This is the outer side plate of the bracket that carries the tool on a beach cleaner's lift; 120 a year. Positions are (y forward, z up) in mm from the tool's top rod.

- The rod, 30 in diameter, is lowered in from above and rests at (0, 0).
- A 20 mm locking bar passes through at (0, -86).
- The tool's flat plate has its front face at y -36 and must bear on this part between z -165 and -140, with the bar's holes then in line.
- Link pins of 25 mm are at (77, -255) and (77, -75). Each is kept from turning by an M8 screw 38 mm from it, toward the other pin.
- The bracket's folded beam, to which it is fixed, runs along y 35 to 121, with its top at z 30.

A lifted load pulls the rod rearward with 5.1 kN on each side plate. A snagged rake loads the bar with up to 10 kN. Salt and sand get everywhere.

All the interfaces lie in one plane, so a single laser-cut plate can hold them: S355, 8 mm.

The hook is a slot 30.5 wide, open at the top, with a round bottom. Its rear lip is lower than the front, so the rod comes in over it. The lip is 17.75 mm deep, and 5.1 kN gives 36 MPa of shear there and about 80 MPa of bending at its root.

Below, a heel stands 0.15 mm short of the tool's bare plate, which leaves room for the coatings. The hanging tool rests on it with the bar's holes in line.

The bar's hole is 20.25. At 10 kN its bearing pressure is 62 MPa, and 23 mm of plate remains behind it. Pin and bar holes are opened in line after welding, because weld shrinkage would spoil them. The M8 holes are tapped in the plate. It is powder-coated with the holes masked.

The part in CadQuery (millimetres):

```python
"""Bracket cheek. The tool's top rod lies in the hook, its plate rests on the heel, and the locking bar goes through the hole between them.

Positions here are the whole machine's: the rod, from which the brief measures, is at y -437, z 505.
"""

import math
import cadquery as cq

PIVOT_Y, LINK_L, UPPER_Z, BRACKET_Z = -130, 230, 430, 250  # the lower links fall from the chassis to the bracket; the upper ones are level
LUG_T = 8
PIN_D = 25
FLAG_L = 38
CHEEK_SCREWS = (BRACKET_Z + FLAG_L, UPPER_Z - FLAG_L)
BRACKET_Y = PIVOT_Y - LINK_L
BRACKET_TOP = 535
BRACKET_FRONT = -316
BRACKET_BACK = -402
ROD_Y = -437
ROD_Z = 505
ROD_D = 30
BAR_Z = 419
HOOK_PLAY = 0.5
BAR_BORE = 20.25
HEEL_Z, HEEL_COATS = (340, 365), 0.15  # a hanging tool rests on the cheeks' heels with its holes in line
COUPLING_Y = -483
COUPLING_T = 10


def rounded(points, plane="XY"):
    """A closed outline through corners (u, v) or (u, v, radius)."""
    outline, last = cq.Workplane(plane), None
    spots = [cq.Vector(p[0], p[1]) for p in points]
    for k, p in enumerate(points):
        spot, r = spots[k], p[2] if len(p) > 2 else 0
        a = (spots[k - 1] - spot).normalized()
        b = (spots[(k + 1) % len(points)] - spot).normalized()
        half = a.getAngle(b) / 2
        start, end = spot + a * (r / math.tan(half)), spot + b * (r / math.tan(half))
        if last is None:
            outline = outline.moveTo(start.x, start.y)
        elif (start - last).Length > 1e-5:
            outline = outline.lineTo(start.x, start.y)
        if r:
            middle = spot + (a + b).normalized() * (r / math.sin(half) - r)
            outline = outline.threePointArc((middle.x, middle.y), (end.x, end.y))
        last = end
    return outline.close()


hook, back, heel = (ROD_D + HOOK_PLAY) / 2, ROD_Y - 33, COUPLING_Y + COUPLING_T + HEEL_COATS
cheek = rounded([
    (BRACKET_Y + 32, BRACKET_Z - 30, 28),
    (BRACKET_FRONT + 4, BRACKET_TOP - 60, 40),
    (BRACKET_FRONT + 4, BRACKET_TOP, 8),
    (ROD_Y + hook + 10, BRACKET_TOP, 8),
    (ROD_Y + hook, ROD_Z + 8, 10),
    (ROD_Y + hook, ROD_Z - ROD_D / 2, hook),
    (ROD_Y - hook, ROD_Z - ROD_D / 2, hook),
    (ROD_Y - hook, ROD_Z + 8, 4),
    (back, ROD_Z + 8, 8),
    (back, HEEL_Z[1] + 12),
    (heel, HEEL_Z[1]),
    (heel, HEEL_Z[0] - 2, 8),
    (BRACKET_BACK - 8, BRACKET_Z - 30, 28),
], "YZ").extrude(LUG_T)

holes = (
    cq.Workplane("YZ")
    .pushPoints([(BRACKET_Y, BRACKET_Z), (BRACKET_Y, UPPER_Z)]).circle(PIN_D / 2)
    .pushPoints([(ROD_Y, BAR_Z)]).circle(BAR_BORE / 2)
    .pushPoints([(BRACKET_Y, z) for z in CHEEK_SCREWS]).circle(8 / 2)  # M8
    .extrude(LUG_T)
)

result = cheek.cut(holes)
```
